An underwater vehicle needs at least 0.6 N of net lift from a block that bridges its hull, as high up as possible to keep it upright. Heights are over the hull's axis. The hull is a tube of 80 mm diameter, and two other floats on its flanks end at height 28. More floats stand directly before and behind, leaving 25 mm along the hull. A sleeve of 6.5 mm diameter runs lengthwise at height 50 on the centre line and holds the block. Cables pass 58 mm to each side, and the carrying case's lid is at 99. The block goes down to 10 m in pool and sea water. We build 100 vehicles a year.

Lift at 1 bar calls for closed cells that don't crush. Rigid PVC foam of 80 kg/m³ bears about 1 MPa, ten times the load.

The section is the same all along, so the block is milled from sheet in one set-up. It fills the 25 mm gap and rests on the flank floats at height 28. It is 104 mm wide, which keeps it 6 mm from the cables, and its curved top rises from 54.5 at the sides to 68, with 4 mm radii at the corners.

The underside is hollowed to a radius of 40.3 mm, 0.3 mm clear of the tube. A 6.7 mm hole slides over the sleeve.

The section is about 3,170 mm², so the volume is 79 cm³ and the net lift 0.079 x (1 - 0.08) x 9.81 = 0.7 N.

CAD program (build123d, mm):

```python
"""Arch float."""

from build123d import *

TOP_ROD_Z = 50
SEAT_R, FOAM_R = 40.3, 4
ARCH_T = 25
ARCH_HALF = 52
ARCH_SHOULDER = 54.5
ARCH_CROWN = 68
SIDE_TOP = 28
FLOAT_HOLE = 6.7


def arch_section(half, low, shoulder, crown):
    with BuildSketch() as section:
        with BuildLine():
            Polyline((-half, shoulder), (-half, low), (half, low), (half, shoulder))
            ThreePointArc((half, shoulder), (0, crown), (-half, shoulder))
        make_face()
    return section.sketch


def arch_float_section():
    with BuildSketch() as section:
        add(arch_section(ARCH_HALF, SIDE_TOP, ARCH_SHOULDER, ARCH_CROWN))
        fillet(section.vertices().group_by(Axis.Y)[-1], FOAM_R)
        Circle(SEAT_R, mode=Mode.SUBTRACT)
    return section.sketch


with BuildPart() as arch:
    extrude(arch_float_section(), ARCH_T)
    with Locations((0, TOP_ROD_Z)):
        Hole(FLOAT_HOLE / 2)

result = arch.part
```
